- Bolts the inlet elbow onto the top of a high-vacuum pump, and comes off whenever the pump is cleaned.
- Pump's flange: 4 inch ASA, 228.6 mm outside, eight 19 mm holes on 190.5 mm, 18 mm thick.
- That flange holds the O-ring, in a groove from 152 to 161.6 mm in diameter. The faces meet metal to metal.
- Inside the groove it has a recess 136.4 mm wide, whose contents lie 0.5 mm below the face.
- Elbow's neck: tube 100 mm outside and 95 mm bore, standing square to the joint.
- Bolts: M16 x 60, with a 3 mm washer and a 14.8 mm nut on this side. At four holes they also pass a 5 mm bracket.
- Outside air at 1 bar, high vacuum inside; gas flow must not be throttled.
- 200 a year.

The groove is in the pump's flange, so this one needs only a flat, smooth face for the O-ring to press on. A plain face is also easy to wipe clean when the elbow is off. I turn it from a laser-cut 304L blank, which welds to the neck, and drill the eight holes.

- **Thickness 17 mm.** The bolts pass 18 + 5 + 17 + 3 + 14.8 = 57.8 mm, so at least 2.2 mm of thread shows beyond the nut. A flange over 19.2 mm thick would leave the nut short of thread.
- **Bore 95 mm.** It equals the neck's bore, so the gas meets no step between them.
- **Socket.** It is 100.4 mm in diameter and 8 mm deep, and holds the neck square for welding. The neck's end stays 9 mm behind the seal face.
- **Rim.** Both outer edges have a 1 mm chamfer.

The part in CadQuery (millimetres):

```python
"""Elbow flange."""

import cadquery as cq

PLAY = 0.2
INLET_ASA = (228.6, 190.5, 8, 19, 152)  # 4 inch ASA
ELBOW_T = 17
SOCKET = 8
ELBOW_D = 100
ELBOW_WALL = 2.5

asa = INLET_ASA
thick = ELBOW_T
pipe = ELBOW_D
wall = ELBOW_WALL
play = PLAY

result = (
    cq.Workplane("XY")
    .circle(asa[0] / 2)
    .extrude(thick)
    .faces("|Z")
    .edges()
    .chamfer(1)
    .faces(">Z")
    .workplane(origin=(0, 0, 0))
    .cboreHole(pipe - 2 * wall, pipe + 2 * play, SOCKET)
    .faces(">Z")
    .workplane(origin=(0, 0, 0))
    .polarArray(asa[1] / 2, 180 / asa[2], 360, asa[2])
    .hole(asa[3])
)
```
